- Spacer between an RFID tag reader and the steel floor pan of a driverless vehicle. Steel close behind the reader's coil shortens its reading range.
- Reader: 100 x 80 mm, 22 mm high, hung below the pan. Two M3 x 20 screws pass through it, 40 mm to each side of its middle, into threads in the pan. The screws pass through 10 mm of the reader.
- Its cable leaves upward, 16 mm to the side and 28 mm behind the middle, and is 5 mm thick.
- The pan is 3 mm thick, and its underside is 58 mm above the road. The reader must keep at least 25 mm of ground clearance.
- Floor dust, occasional damp mopping.
- 150 a year.

Whatever separates the coil from the pan must not conduct, or it would disturb the field as the steel does. Acetal sheet meets that, takes up hardly any water and can be laser-cut, so no mould is needed for 150 pieces a year.

The screws fix the thickness. A 20 mm screw spends 10 mm in the reader, and a 6 mm pad leaves 4 mm, enough to fill the thread in the 3 mm pan. The reader then hangs 30 mm above the road.

The pad is 104 x 84 mm, 2 mm larger all round than the reader, so the whole case is backed. Two 6 mm holes clear the M3 screws loosely, since the screws locate the reader and the pad is only clamped. An 8 mm hole lets the cable through to the pan.

The part in FreeCAD (millimetres):

```python
"""Reader pad."""

import FreeCAD as App
import Part
from FreeCAD import Vector

READER, READER_PAD_T, READER_SCREW_X, READER_LEAD = (100, 80, 22), 6, 40, (16, 28)


def circles(points, d):
    return [Part.makeCylinder(d / 2, READER_PAD_T, Vector(x, y, 0)) for x, y in points]


length, width = READER[0] + 4, READER[1] + 4
pad = Part.makeBox(length, width, READER_PAD_T, Vector(-length / 2, -width / 2, 0))
corners = [e for e in pad.Edges if e.BoundBox.ZLength > READER_PAD_T / 2]
pad = pad.makeFillet(6, corners)
pad = pad.cut(circles([(-READER_SCREW_X, 0), (READER_SCREW_X, 0)], 6))
pad = pad.cut(circles([READER_LEAD], 8))

result = pad
Part.show(result)
```
